The upright body of a hand-guided router holds its camera grip, screen and electronics. Datum: mid-width, y from the rear face, z from the work. It stands on a deck at z 38: 4 mm dowels at (±33, 24), M4 at (±24, 10.5) and (±57, 63.5). Outside, it starts above a cover ending at z 92; its foot passes through an opening in that cover's top, 144 x 66 with R17 corners, from y 3. A plunge unit, 68 wide and up to z 200, moves 6 mm each way in front, from y 46. The rear takes a grip (M3 at x ±47.5, z 250 and 271, dowels at z 260.5), a cover up to z 221 wrapping 35 forward (M3 at x ±50, z 105 and 208), and boards of 124 x 62 and, for the 230 V supply, 51 x 76. One side takes a 124 x 31 mains panel with a relay behind it, the other a USB socket. The head holds a 65 x 30 board and a 25 mm fan, and draws air through a filter on its front (M3 at x ±50, z 228). The top slopes 41° to the user from z 301 and takes a 142 x 84 x 4 screen frame. The grip may be pulled up with 200 N. Twenty a year, indoors.

One PA12 powder print, made upright, replaces a frame with separate brackets for boards, covers and screen; at 20 a year no mould would pay. The outline is 150 x 72 mm with R20 corners and a 2.5 mm skin.

A web at y 30 divides it. Behind are posts for boards and cover. In front is a niche 86 wide, which leaves the plunge unit 9 mm each side for its 6 of travel. The pillars beside the niche join foot and head; one carries the mains panel and is walled off from the low-voltage side, but for a 12 mm grommet hole in the web and a 12 x 8 hole for the earth lead in its floor. Through the grommet the supply's 230 V leads enter the board bay, so they need an insulating sleeve from there to the supply's plug. The relay's 24 V coil lead runs among the mains leads in the pillar and leaves by the same grommet, so it needs a sleeve of its own, from the relay until it is through the grommet.

Legs and a channel reach down to the deck. The legs' front face lies at y 68, where their outer front corners pass the cover's opening with 0.5 mm. At y 68.5 they would pass with only 0.02 mm, too little between two prints. The grip pulls at the rear face, so the rear bolts take 200 x 63.5 / 53 = 240 N between them, in 8 mm long inserts. At foot and grip, one dowel hole is reamed after printing and the other is milled into a slot, each with 0.02 mm of play, so that the camera comes back to its place. Two round holes might not go onto their dowels, since a reamer does not mend their spacing, which a print can miss by 0.3 mm. The grip is a print too, so there the two can differ by 0.6 mm. The slots are therefore 4.02 mm wide and 5.2 mm long in x, which leaves a dowel 0.6 mm each way. The two grip screws on the slot's side have slots as well, 3.4 x 4.2 mm, as a round 3.4 mm hole leaves an M3 only 0.2 mm. The sloping top has a 4 mm recess that lets the screen frame lie flush.

CAD program (FreeCAD, mm):

```python
"""Tower."""

import FreeCAD as App
import Part
from FreeCAD import Vector

WIDTH = 200
CORNER = 20
WALL = 2.5
SEAM = 0.5
SKIRT_TOP, TOWER_W, TOWER_D = 92, 150, 72
COVER_TOP, COVER_WRAP, COVER_ROUND = 221, 35, 8
COVER_SCREWS = [(x, z) for z in (105, 208) for x in (-50, 50)]
COVER_POST = 5.3
RIDGE, SLOPE, HEAD_EDGE = 301.3, 41, 1.5
BEZEL_Z = 260
RECESS_MOUTH = (86, 30, 3)
RECESS_TOP = BEZEL_Z + RECESS_MOUTH[1] / 2
USB_Y, USB_Z, USB_SLOT = 35.5, 159, (7, 16)
DECK_TOP = 38
DECK_REAR = 4.5
LEG_R = 5.5
REAR_LEG = (24, 10.5)
TOWER_DOWEL, TOWER_PIN = (33, 24), 7.5
TOWER_LEG = (57, 63.5)
WEB_Y = 30
NICHE_W = 86
HEAD_FLOOR = (219.5, 222.5)
ROOF = 6.5
BOARD_Y = 26
PILLAR_X = (NICHE_W / 2 + WALL, 69.5)
SUPPLY_Z = 92
SUPPLY_HOLES = (44.5, 69.9)
MAIN_Z = 168
MAIN_HOLES = [(x, y) for x in (-39, 0, 39) for y in (-26, 26)]
COMPUTER_Y = 39
COMPUTER_Z = 227
COMPUTER_HOLES = (58, 23)
PANEL_X, PANEL_Y, PANEL_Z, PANEL, PANEL_T, PANEL_HOLES = 86, 51, 157, (124, 31), 2, (116, 23)
GLAND_Z = 110.5
FUSE_Z = 132
SWITCH_Z = 152
PANEL_WAY = (25, 210.5)
RELAY_X = 48.5
RELAY_Z = 170.5
RELAY_EARS = 15.5
FILTER_Z = 228
FILTER_HOLES = [(-50, 0), (50, 0)]
FAN_AT = (46, 18)
FAN_HOLES = [(-10, 10), (10, -10)]
FAN_BORE = 22
USB_SCREWS = [(-51, USB_Z - 8.5), (-51, USB_Z + 8.5)]
USB_SEAT = 40
LOOP_HOLE, MAINS_HOLE, FLOOR_HOLES, GROMMET, EARTH_HOLE = (-35, 210.5), (57, 120), [(22, 11), (-58, 45)], (8, 12, 14), (59, 53.5)
BEZEL_SCREWS = [(x, z) for z in (250, 271) for x in (-47.5, 47.5)]
BEZEL_DOWELS = [(-47.5, 260.5), (47.5, 260.5)]
HOOK_W = 70
HOOK_H = 5
LCD = (120, 75, 4)
GLASS_DOWN = 49.5
FRAME = (142, 84, 16)
FRAME_T = 4
FRAME_HOLES = (134.5, 48)
XY = App.Placement()
XZ = App.Placement(Vector(0, 0, 0), App.Rotation(Vector(1, 0, 0), 90))
YZ = App.Placement(Vector(0, 0, 0), App.Rotation(Vector(1, 1, 1), 120))
SCREEN = (App.Placement(Vector(0, 0, RIDGE), App.Rotation(Vector(1, 0, 0), -SLOPE))
          * App.Placement(Vector(0, GLASS_DOWN, 0), App.Rotation()))
CLEAR = {2: 2.4, 2.5: 2.9, 3: 3.4, 4: 4.5, 5: 5.5}
LEAD_IN = 0.3
DOWEL = 4
SLIP = 0.02
SLOT_PLAY = 0.6  # each way along x: tower and grip are both prints, and each can miss its spacing by 0.3


def pairs(*points):
    """Each point and its mirror image in the centre plane."""
    return [(side * x, *rest) for x, *rest in points for side in (-1, 1)]


def grid(across, along, x=0, y=0):
    return [(x + i * across / 2, y + k * along / 2) for i in (-1, 1) for k in (-1, 1)]


def placed(place, points):
    return [(place[0] + x, place[1] + y) for x, y in points]


def block(x0, x1, y0, y1, z0, z1):
    return Part.makeBox(abs(x1 - x0), abs(y1 - y0), abs(z1 - z0), Vector(min(x0, x1), min(y0, y1), min(z0, z1)))


def layer(face, z0, z1, plane=XY):
    solid = face.translated(Vector(0, 0, z0)).extrude(Vector(0, 0, z1 - z0))
    return solid.transformed(plane.toMatrix())


FACES = {"+z": lambda p, z: (Vector(p[0], p[1], z), Vector(0, 0, 1)), "-z": lambda p, z: (Vector(p[0], p[1], z), Vector(0, 0, -1)),
         "+y": lambda p, y: (Vector(p[0], y, p[1]), Vector(0, 1, 0)), "-y": lambda p, y: (Vector(p[0], y, p[1]), Vector(0, -1, 0)),
         "+x": lambda p, x: (Vector(x, p[0], p[1]), Vector(1, 0, 0)), "-x": lambda p, x: (Vector(x, p[0], p[1]), Vector(-1, 0, 0))}


def on(face, level, points, frame=XY):
    """Places on a face that looks the given way, each with the direction that points out of the face."""
    places = [FACES[face](p, level) for p in points]
    return [(frame.multVec(at), frame.Rotation.multVec(out)) for at, out in places]


def boss(places, d, height):
    return [Part.makeCylinder(d / 2, height, at, out) for at, out in places]


def hole(places, d, depth, mouth=0.0):
    """Holes from a face inward; mouth is the width of a 45 degree lead-in."""
    tools = [Part.makeCylinder(d / 2, depth, at, out * -1) for at, out in places]
    if mouth:
        tools += [Part.makeCone(d / 2 + mouth, d / 2, mouth, at, out * -1) for at, out in places]
    return tools


def rounded(width, depth, radius, x=0, y=0):
    a, b = width / 2 - radius, depth / 2 - radius
    arcs = [Part.makeCircle(radius, Vector(x + i * a, y + k * b, 0), Vector(0, 0, 1), start, start + 90)
            for i, k, start in ((1, 1, 0), (-1, 1, 90), (-1, -1, 180), (1, -1, 270))]
    edges = []
    for arc, following in zip(arcs, arcs[1:] + arcs[:1]):
        edges += [arc, Part.makeLine(arc.Vertexes[-1].Point, following.Vertexes[0].Point)]
    return Part.Face(Part.Wire(edges))


def plan(width, depth, inset=0.0):
    """The tower's rounded outline, with its rear face on y = 0."""
    return rounded(width - 2 * inset, depth - 2 * inset, CORNER - inset, 0, depth / 2)


def bar(a, b, r):
    """Two circles and the tangents between them."""
    a, b = Vector(a[0], a[1], 0), Vector(b[0], b[1], 0)
    way = (b - a).normalize() * r
    left = Vector(-way.y, way.x, 0)
    outline = [Part.LineSegment(a - left, b - left),
               Part.Arc(b - left, b + way, b + left),
               Part.LineSegment(b + left, a + left),
               Part.Arc(a + left, a - way, a - left)]
    return Part.Face(Part.Wire([c.toShape() for c in outline]))


def slot(size, width, x, y):
    """For a dowel or screw of that size, with room along x for a missed spacing."""
    reach = size / 2 + SLOT_PLAY - width / 2
    return bar((x - reach, y), (x + reach, y), width / 2)


def cover_side(grow):
    """The upper cover seen from the side."""
    return rounded(2 * (COVER_WRAP + grow), 2 * (COVER_TOP + grow), COVER_ROUND + grow)


def usb_slot():
    return rounded(*USB_SLOT, 1.2, USB_Y, USB_Z)


def above_screen(level):
    """All the space over a plane parallel to the screen."""
    sheet = Part.makePlane(2 * WIDTH, 2 * WIDTH, Vector(-WIDTH, -WIDTH, 0))
    return layer(sheet, level, level + WIDTH, SCREEN)


SUPPLY_SCREWS = grid(*SUPPLY_HOLES, 0, SUPPLY_Z)
MAIN_SCREWS = placed((0, MAIN_Z), MAIN_HOLES)
COMPUTER_SCREWS = grid(*COMPUTER_HOLES, 0, COMPUTER_Y)
FAN_SCREWS = placed(FAN_AT, FAN_HOLES)
PANEL_SCREWS, RELAY_SCREWS = grid(*PANEL_HOLES[::-1], PANEL_Y, PANEL_Z), [(PANEL_Y, RELAY_Z - RELAY_EARS), (PANEL_Y, RELAY_Z + RELAY_EARS)]
FILTER_SCREWS = placed((0, FILTER_Z), FILTER_HOLES)

foot, (floor_low, floor_top) = SKIRT_TOP + SEAM, HEAD_FLOOR

head_room = layer(plan(TOWER_W, TOWER_D, WALL), floor_top, RIDGE).cut(above_screen(-ROOF))

pillar_room = layer(plan(TOWER_W, TOWER_D, WALL), foot, floor_low)
pillar_room = pillar_room.cut(block(-WIDTH, WIDTH, 0, COVER_WRAP + WALL, foot, floor_low))
pillar_room = pillar_room.fuse(block(-PILLAR_X[1], PILLAR_X[1], WEB_Y + WALL, COVER_WRAP + WALL, foot, floor_low)).removeSplitter()
pillar_room = pillar_room.cut([
    block(-PILLAR_X[0], PILLAR_X[0], 0, TOWER_D, foot, floor_low),
    block(PILLAR_X[1], WIDTH, 0, TOWER_D, foot, floor_low),
    block(-WIDTH, WIDTH, TOWER_LEG[1] - 5, TOWER_D, foot, foot + 7),
    block(-WIDTH, WIDTH, 0, TOWER_D, foot, foot + WALL)])

# Skin, with the room that the upper cover takes
p = layer(plan(TOWER_W, TOWER_D), foot, RIDGE + 1).cut(above_screen(0))
p = p.makeFillet(HEAD_EDGE, max(p.Faces, key=lambda f: f.normalAt(0, 0).z).Edges)
p = p.cut(layer(cover_side(SEAM / 2), -WIDTH, WIDTH, YZ))
p = p.fuse([
    layer(plan(TOWER_W, TOWER_D, WALL + SEAM), floor_low, floor_top),
    block(-TOWER_W / 2 + WALL + SEAM, TOWER_W / 2 - WALL - SEAM, WEB_Y, COVER_WRAP + 1, foot, floor_top),
    layer(rounded(*PANEL[::-1], 4, PANEL_Y, PANEL_Z), PILLAR_X[1] - 2, PANEL_X - PANEL_T, YZ)])  # seat of the mains panel
p = p.cut(head_room).cut(pillar_room)

# Niche for the plunge unit, and ways for the leads from the board bay into pillars and head
p = p.cut(layer(rounded(NICHE_W, 2 * (floor_low - 0.5), 8), -TOWER_D - 1, -WEB_Y - WALL, XZ))
p = p.cut(block(-PILLAR_X[0], -PILLAR_X[1], WEB_Y, WEB_Y + WALL, 112, 201))
p = p.cut(hole(on("+z", floor_top, FLOOR_HOLES), GROMMET[1], floor_top - floor_low))
p = p.cut(hole(on("-y", WEB_Y, [LOOP_HOLE, MAINS_HOLE]), GROMMET[1], WALL))
p = p.cut(layer(rounded(12, 8, 3, *EARTH_HOLE), foot, foot + WALL))

# Air comes in through the filter under the screen, is blown down past the boards, and leaves at the foot
p = p.cut([layer(rounded(6, 8, 1, x, FILTER_Z - 0.5), -TOWER_D, -TOWER_D + WALL, XZ) for x in range(-40, 41, 8)])
p = p.fuse(boss(on("-y", TOWER_D - WALL, FILTER_SCREWS), 8, 4))
p = p.cut(hole(on("+y", TOWER_D, FILTER_SCREWS), 4, 5.2))
p = p.fuse(boss(on("-z", floor_low, FAN_SCREWS), 6.5, 3.5))
p = p.cut(hole(on("+z", floor_top, FAN_SCREWS), 3.5, 5.2))
p = p.cut(hole(on("+z", floor_top, [FAN_AT]), FAN_BORE, 6.5))

# Foot: a channel round the supply and two legs, dowelled and bolted to the deck
channel = [block(-37, 37, WEB_Y, WEB_Y + WALL, DECK_TOP, foot)]
cheek = Part.Face(Part.makePolygon([
    Vector(DECK_REAR, DECK_TOP, 0), Vector(WEB_Y, DECK_TOP, 0), Vector(WEB_Y, 120, 0),
    Vector(DECK_REAR, foot + WALL, 0), Vector(DECK_REAR, DECK_TOP, 0)]))
for side in (-1, 1):
    channel.append(block(side * 30, side * (TOWER_W / 2 - WALL - 1.6), 14, WEB_Y, foot, foot + WALL))
    channel.append(layer(cheek, side * 30 - 1.5, side * 30 + 1.5, YZ))
    channel.append(layer(rounded(14, 9.5, 4, side * (TOWER_LEG[0] - 1.5), TOWER_LEG[1] - 0.25), DECK_TOP, foot))  # its corner passes the lower cover's opening with 0.5
channel.append(block(-30, 30, DECK_REAR, WEB_Y, DECK_TOP, DECK_TOP + 3))
p = p.fuse(channel)
p = p.fuse(boss(on("+z", DECK_TOP, pairs(REAR_LEG)), 2 * LEG_R, 13))
p = p.cut(hole(on("-z", DECK_TOP, pairs(REAR_LEG, TOWER_LEG)), 5, 11))
p = p.fuse(boss(on("+z", DECK_TOP, pairs(TOWER_DOWEL)), 9.5, 11))
p = p.cut(hole(on("-z", DECK_TOP, [TOWER_DOWEL]), DOWEL + SLIP, TOWER_PIN, LEAD_IN))
p = p.cut(layer(slot(DOWEL, DOWEL + SLIP, -TOWER_DOWEL[0], TOWER_DOWEL[1]), DECK_TOP, DECK_TOP + TOWER_PIN))

# Posts and bosses for cover, supply, boards and USB socket
p = p.fuse(boss(on("-y", WEB_Y, COVER_SCREWS), 9, WEB_Y - COVER_POST))
p = p.cut(hole(on("-y", COVER_POST, COVER_SCREWS), 4, 7.5))
p = p.fuse(boss(on("-y", WEB_Y, SUPPLY_SCREWS + MAIN_SCREWS), 7, WEB_Y - BOARD_Y))
p = p.cut(hole(on("-y", BOARD_Y, SUPPLY_SCREWS + MAIN_SCREWS), 4, 5.2))
p = p.fuse(boss(on("+z", floor_top, COMPUTER_SCREWS), 6.5, COMPUTER_Z - floor_top))
p = p.cut(hole(on("+z", COMPUTER_Z, COMPUTER_SCREWS), 3.5, 5.2))
p = p.fuse(block(-PILLAR_X[0], -56, USB_SEAT, USB_SEAT + 7, USB_Z - 13, USB_Z + 13))
p = p.cut(hole(on("-y", USB_SEAT, USB_SCREWS), 4, 5.2))
p = p.cut(layer(usb_slot(), -TOWER_W / 2, -PILLAR_X[1], YZ))
p = p.cut(block(-TOWER_W / 2, -PILLAR_X[1], WEB_Y, USB_Y - 1, USB_Z - USB_SLOT[1] / 2, USB_Z + USB_SLOT[1] / 2))

# The mains pillar is shut off from the cooling air, and opens behind its panel from end to end
way = layer(bar((PANEL_Y, GLAND_Z), (PANEL_Y, SWITCH_Z), PANEL_WAY[0] / 2), PILLAR_X[1] - 5, PANEL_X, YZ)
way = way.fuse(layer(rounded(PANEL_WAY[0], PANEL_WAY[1] - FUSE_Z, 1, PANEL_Y, (PANEL_WAY[1] + FUSE_Z) / 2),
                     PILLAR_X[1] - 5, PANEL_X, YZ)).removeSplitter()
p = p.cut(way)
p = p.fuse(boss(on("+x", PILLAR_X[0], RELAY_SCREWS), 8, RELAY_X - PILLAR_X[0]))
p = p.cut(hole(on("+x", RELAY_X, RELAY_SCREWS), 4, 4.6))
p = p.cut(hole(on("+x", PANEL_X - PANEL_T, PANEL_SCREWS), 4, 7.5))

# Seats of the bezel and the screen's frame
p = p.cut(layer(rounded(87, 47.5, 1.5, 0, 254.2), -WALL, 0, XZ))
p = p.cut(layer(rounded(HOOK_W + 5.5, 2 * HOOK_H + 5, 1.5, 0, RECESS_TOP), -WALL, 0, XZ))
p = p.cut(hole(on("+y", WALL, BEZEL_SCREWS[1::2]), CLEAR[3], WALL))
for at in BEZEL_SCREWS[::2]:  # on the side of the dowel's slot
    p = p.cut(layer(slot(3, CLEAR[3], *at), -WALL, 0, XZ))
p = p.fuse(boss(on("+y", WALL, BEZEL_DOWELS), 8, TOWER_PIN))
p = p.cut(hole(on("-y", 0, BEZEL_DOWELS[1:]), DOWEL + SLIP, TOWER_PIN, LEAD_IN))
p = p.cut(layer(slot(DOWEL, DOWEL + SLIP, *BEZEL_DOWELS[0]), -TOWER_PIN, 0, XZ))
p = p.fuse(boss(on("-z", 0.5 - ROOF, grid(*FRAME_HOLES), SCREEN), 7, 4.5))
p = p.cut(layer(rounded(FRAME[0] + 2 * SEAM, FRAME[1] + 2 * SEAM, FRAME[2] + SEAM), -FRAME_T, 1, SCREEN))
p = p.cut(layer(rounded(LCD[0] + 2, LCD[1] + 3, 1), -ROOF - 0.1, 0, SCREEN))
p = p.cut(hole(on("+z", -FRAME_T, grid(*FRAME_HOLES), SCREEN), 3.5, 5))

result = p.removeSplitter()
Part.show(result)
```
